Design the plate that parts hydrogen (upper face) from air (lower face) in a fuel cell and conducts 40 A between them. Datum: its centre and middle plane.

- Outline 80 x 200 mm; 13 mm ports at x ±24, y ±85. Hydrogen uses (-24, 85) and (24, -85), air the others.
- Diffusion layers, 0.25 mm clamped, bear on both faces.
- Silicone beads, 4 mm wide and 1.9 high, are squeezed 24% against film frames on both faces: 9 mm radius round ports, along y ±94 and x ±35.5 (±33 beside ports). 2 mm rubber links join them at x ±35.5, y 0, ±30, ±60. Moulding presses at 17 MPa.
- Steel covers, 4.8 x 2 mm, close the feeds from below. They are welded gas-tight into the blank before the air face is milled, which takes them down to 1 mm at the rim and 0.8 mm under the port rings. Hydrogen's fork at (0, ±71.1) to (±13.4, ±63.4); air's run along y ±88.5 to x ±13.

Gas: 2 bar, hydrogen 0.5 bar higher; warm, acid water. The plate stands on end. 1,200 a year.

Acid water, 40 A and 17 MPa on thin roofs point to 316L with a conductive PVD coat. At 1,200 a year it is milled from sheet, without forming dies.

Each face has 23 lanes, 1.5 x 0.6 mm at 2.6 mm pitch, running straight down so that water drains. Hydrogen's are closed in by a border rib; air's open into bays, where posts hold up the membrane frame.

Feeds 3 mm wide and 1 mm high pass beneath the port rings, so the upper rings have unbroken floors. The roof above them is 0.8 mm: 17 x 3² / (2 x 0.8²) = 120 MPa, below yield. Seats 5 mm wide give the covers a 1 mm ledge on each side and 0.1 mm of play. Seats and feeds are milled first, and the air face only once the covers are welded in, so that the lower rings get a whole floor too. The model shows the finished plate without its covers.

Groove floors lie 1.2 mm below the rib tops. With the 0.25 mm layer that leaves the bead 1.45 mm, the 24% squeeze asked for. A 0.5 mm collar round each bore keeps rubber out of the port.

The model, in CadQuery:

```python
"""Plate."""

from math import atan2, degrees, hypot, radians, sin, sqrt, tan
import cadquery as cq

WIDTH, LENGTH, CORNER_R, EDGE_BREAK = 80, 200, 2.5, 0.3
RIM_Z, RIB_Z = 1.5, 2.5  # faces of the rim; tops of ribs and collars
PORT_X, PORT_Y, PORT_D, COLLAR_D = 24, 85, 13, 14
LANES, PITCH, CHANNEL_W, CHANNEL_DEPTH = 23, 2.6, 1.5, 0.6
FIELD_Y, HEADER_X, HEADER_STEP, STEP_R = 69, 8.5, 3, 3.5
TURN_RADII = (3, 2, PITCH / 2)  # outermost first
MIDDLE_RIBS, NEST_RIBS = 6, 4
SWEEP_L, SWEEP_ANGLE, SWEEP_R = 3.5, 30, 1.05  # the middle lanes swing aside into the headers
RIB_BEVEL, RIB_BEVEL_ANGLE = 0.2, 30
HEADER_DEPTH = 1.2  # headers and turns are deeper than the lanes, and share the gas evenly
AIR_CORNER_R = 4.5
POST_D, POST_PITCH, POST_Y, POST_COUNT = 2, 6, 82, (3, 2)
BEAD_W = 4
CROTCH_R = 0.7
SIDE_X, JOG_Y, JOG_R = 35.5, 70, 3
GROOVE_DEPTH, GROOVE_LAND = 0.2, 0.5  # the mould shuts on the land beside the bead
KEY_D, KEY_PITCH, KEYS = 2, 30, 5  # holes that tie the two beads and even out their filling
FEED_W = 3
FEED_H = 1
SEAT_W = 5
TRANSFER_D = 1.2  # holes from the hydrogen feed up into the header and the corners of the turns
AIR_FEED_Y, AIR_COVER_X, AIR_MOUTH_X = 88.5, 13, 6
RIB_W = PITCH - CHANNEL_W
FIELD_X = (LANES - 1) * PITCH / 2
MIDDLE_X, HEADER_Y = MIDDLE_RIBS * PITCH / 2, FIELD_Y + HEADER_STEP
STEP_X = HEADER_X + HEADER_STEP
NEST_X = (MIDDLE_X + FIELD_X) / 2
LANE_Y = FIELD_Y - (len(TURN_RADII) - 0.5) * PITCH
TURNS = [(FIELD_X - MIDDLE_X - 2 * i * PITCH, 2 * (FIELD_Y - i * PITCH), r) for i, r in enumerate(TURN_RADII)]
AIR_WIDTH, AIR_LENGTH = 2 * (SIDE_X - GROOVE_LAND) - BEAD_W, 2 * (HEADER_Y + RIB_W) + CHANNEL_W
RING_R = (COLLAR_D + BEAD_W) / 2
SEAT_DEPTH = RIB_Z - FEED_H / 2
PORTS = [(x, y) for x in (-PORT_X, PORT_X) for y in (-PORT_Y, PORT_Y)]
HYDROGEN_PORT = cq.Vector(-PORT_X, PORT_Y)
TURN_CORNERS = [cq.Vector(NEST_X - w / 2, h / 2) + cq.Vector(r, -r) * (1 - sqrt(0.5)) for w, h, r in TURNS[1:]]
TRANSFERS = [(0, HEADER_Y), *[(side * corner.x, corner.y) for corner in TURN_CORNERS for side in (1, -1)]]
STEM = (HYDROGEN_PORT, TURN_CORNERS[-1])
FORK = HYDROGEN_PORT + (STEM[1] - STEM[0]) * (PORT_X / (PORT_X + STEM[1].x))
HYDROGEN_FEED = [STEM, (FORK, cq.Vector(-STEM[1].x, STEM[1].y))]
AIR_FEED, AIR_SEAT = (
    [(cq.Vector(PORT_X, AIR_FEED_Y), cq.Vector(x, AIR_FEED_Y))] for x in (AIR_MOUTH_X, AIR_COVER_X)
)


def mirrored(quarter):
    """The corners of the upper half, from those of its right side."""
    return quarter + [(-x, y, r) for x, y, r in reversed(quarter)]


def outline(half):
    """A closed wire with rounded corners (x, y, radius); its lower half is the upper one turned round."""
    corners = half + [(-x, -y, r) for x, y, r in half]
    points = [cq.Vector(x, y) for x, y, _ in corners]
    turns = []
    for i, (_, _, r) in enumerate(corners):
        back = (points[i - 1] - points[i]).normalized()
        ahead = (points[(i + 1) % len(points)] - points[i]).normalized()
        angle = back.getAngle(ahead) / 2
        start = points[i] + back * (r / tan(angle))
        middle = points[i] + (back + ahead).normalized() * (r / sin(angle) - r)
        end = points[i] + ahead * (r / tan(angle))
        turns.append((start, middle, end, r))
    edges = []
    for (start, middle, end, r), following in zip(turns, turns[1:] + turns[:1]):
        if r:
            edges.append(cq.Edge.makeThreePointArc(start, middle, end))
        edges.append(cq.Edge.makeLine(end, following[0]))
    return cq.Wire.assembleEdges(edges)


def rounded_rect(width, length, radius):
    return outline(mirrored([(width / 2, length / 2, radius)]))


def prism(height, outer, *inner):
    return cq.Workplane(obj=cq.Solid.extrudeLinear(outer, list(inner), cq.Vector(0, 0, height)))


def make_groove(grow=0):
    """The rim loop, which steps in before each port, merged with the four rings."""
    x, y = PORT_X + RING_R, PORT_Y + RING_R
    loop = outline(mirrored([(SIDE_X, JOG_Y, JOG_R), (x, JOG_Y + SIDE_X - x, JOG_R), (x, y, RING_R)]))
    half = BEAD_W / 2 + grow
    rings = (
        cq.Workplane("XY")
        .moveTo(PORT_X, PORT_Y)
        .circle(RING_R + half)
        .extrude(GROOVE_DEPTH)
        .mirror("YZ", union=True)
        .mirror("XZ", union=True)
    )
    inside = (
        prism(GROOVE_DEPTH, loop.offset2D(-half)[0])
        .cut(rings)
        .edges("|Z")
        .filter(lambda e: hypot(abs(e.Center().x) - PORT_X, abs(e.Center().y) - PORT_Y) < RING_R + half + 0.1)
        .fillet(CROTCH_R - grow)
    )
    collars = cq.Workplane("XY").pushPoints(PORTS).circle(COLLAR_D / 2).extrude(GROOVE_DEPTH)
    groove = prism(GROOVE_DEPTH, loop.offset2D(half)[0]).cut(inside).cut(collars)
    return groove.translate((0, 0, RIM_Z - GROOVE_DEPTH))


def field_outline(grow, step_r=0):
    """The hydrogen field, out to so far beyond the middle of its outermost channel."""
    quarter = [(FIELD_X, FIELD_Y, TURN_RADII[0]), (STEP_X, FIELD_Y, step_r), (HEADER_X, HEADER_Y, 0)]
    return outline(mirrored(quarter)).offset2D(grow)[0]


def pad_outline():
    """The hydrogen field with its border rib."""
    border = CHANNEL_W / 2 + RIB_W
    return field_outline(border, STEP_R + border)


def middle_lanes():
    """The middle line of the channels round one middle rib."""
    x, y, sweep = PITCH / 2, HEADER_Y - SWEEP_L, SWEEP_L * tan(radians(SWEEP_ANGLE))
    end = [(x, y), (x + sweep, HEADER_Y), (sweep - x, HEADER_Y), (-x, y)]
    return outline([(px, py, SWEEP_R) for px, py in end])


def make_rib(outer, *inner):
    """A rib of the hydrogen field, bevelled along its top."""
    return (
        prism(HEADER_DEPTH, outer, *inner)
        .faces(">Z")
        .edges()
        .chamfer(RIB_BEVEL * tan(radians(RIB_BEVEL_ANGLE)), RIB_BEVEL)
        .translate((0, 0, RIB_Z - HEADER_DEPTH))
    )


def make_ribs():
    """All ribs of the hydrogen field, with its border."""
    ribs = [make_rib(pad_outline(), field_outline(CHANNEL_W / 2))]
    nest = [
        make_rib(
            rounded_rect(w - CHANNEL_W, h - CHANNEL_W, r - CHANNEL_W / 2),
            rounded_rect(next_w + CHANNEL_W, next_h + CHANNEL_W, next_r + CHANNEL_W / 2),
        )
        for (w, h, r), (next_w, next_h, next_r) in zip(TURNS, TURNS[1:])
    ]
    straight = make_rib(cq.Workplane("XY").slot2D(2 * LANE_Y + RIB_W, RIB_W, 90).val())
    nest += [straight.translate(((i - (NEST_RIBS - 1) / 2) * PITCH, 0, 0)) for i in range(NEST_RIBS)]
    ribs += [rib.translate((x, 0, 0)) for x in (-NEST_X, NEST_X) for rib in nest]
    middle = make_rib(middle_lanes().offset2D(-CHANNEL_W / 2)[0])
    ribs += [middle.translate(((i - (MIDDLE_RIBS - 1) / 2) * PITCH, 0, 0)) for i in range(MIDDLE_RIBS)]
    return ribs


def make_body():
    """The plate before its gas passages are cut; the hydrogen pad ends at the floor of the lanes."""
    # collars keep the rings out of the ports
    collars = cq.Workplane("XY").pushPoints(PORTS).circle(COLLAR_D / 2).extrude(RIB_Z)
    ports = cq.Workplane("XY").pushPoints(PORTS).circle(PORT_D / 2).extrude(2 * RIB_Z, both=True)
    return (
        cq.Workplane("XY")
        .rect(WIDTH, LENGTH)
        .extrude(RIM_Z)
        .edges("|Z")
        .fillet(CORNER_R)
        .faces(">Z")
        .edges()
        .chamfer(EDGE_BREAK)
        .cut(make_groove(GROOVE_LAND))  # seal groove
        .union(collars)
        .mirror("XY", union=True)
        .union(prism(RIB_Z - CHANNEL_DEPTH, pad_outline()))  # pad of the hydrogen field
        .union(prism(-RIB_Z, pad_outline()))  # pad of the air field
        .union(prism(-RIB_Z, rounded_rect(AIR_WIDTH, 2 * (FIELD_Y + RIB_W) + CHANNEL_W, AIR_CORNER_R)))
        .cut(ports)
    )


def make_weldment():
    """Plate and covers as one, with both fields."""
    bottom = cq.Workplane("XY", origin=(0, 0, -RIB_Z))
    # deeper at both ends
    headers = (
        prism(HEADER_DEPTH, field_outline(CHANNEL_W / 2))
        .cut(cq.Workplane("XY").box(WIDTH, 2 * LANE_Y - CHANNEL_W, 4 * HEADER_DEPTH))
        .translate((0, 0, RIB_Z - HEADER_DEPTH))
    )
    weldment = make_body().cut(headers)
    for rib in make_ribs():
        weldment = weldment.union(rib)
    # air channels
    channels = bottom.rarray(PITCH, 1, LANES, 1).rect(CHANNEL_W, AIR_LENGTH).extrude(CHANNEL_DEPTH)
    weldment = weldment.cut(channels)
    for y in (-POST_Y, POST_Y):  # posts
        posts = (
            cq.Workplane("XY", origin=(0, y, -RIB_Z))
            .rarray(POST_PITCH, POST_PITCH, *POST_COUNT)
            .circle(POST_D / 2)
            .extrude(RIB_Z - RIM_Z)
        )
        weldment = weldment.union(posts)
    return weldment


def make_feed(lines, width, depth):
    """Slots along the lines, cut from below, at both ends of the plate."""
    feed = cq.Workplane("XY", origin=(0, 0, -RIB_Z))
    for start, end in lines:
        line, middle = end - start, (start + end) * 0.5
        feed = (
            feed.moveTo(middle.x, middle.y)
            .slot2D(line.Length + width, width, degrees(atan2(line.y, line.x)))
            .extrude(depth)
        )
    return feed.union(feed.rotate((0, 0, 0), (0, 0, 1), 180))


transfers = (
    cq.Workplane("XY")
    .pushPoints(TRANSFERS + [(-x, -y) for x, y in TRANSFERS])
    .circle(TRANSFER_D / 2)
    .extrude(RIB_Z)
)
keys = (
    cq.Workplane("XY")
    .rarray(2 * SIDE_X, KEY_PITCH, 2, KEYS)
    .circle(KEY_D / 2)
    .extrude(2 * RIB_Z, both=True)
)
plate = (
    make_weldment()
    .cut(make_feed(HYDROGEN_FEED + AIR_SEAT, SEAT_W, SEAT_DEPTH))  # cover seats
    # passages; those for air run on past their covers
    .cut(make_feed(HYDROGEN_FEED + AIR_FEED, FEED_W, SEAT_DEPTH + FEED_H))
    .cut(transfers)  # transfer holes
    .cut(keys)
)

result = plate
```
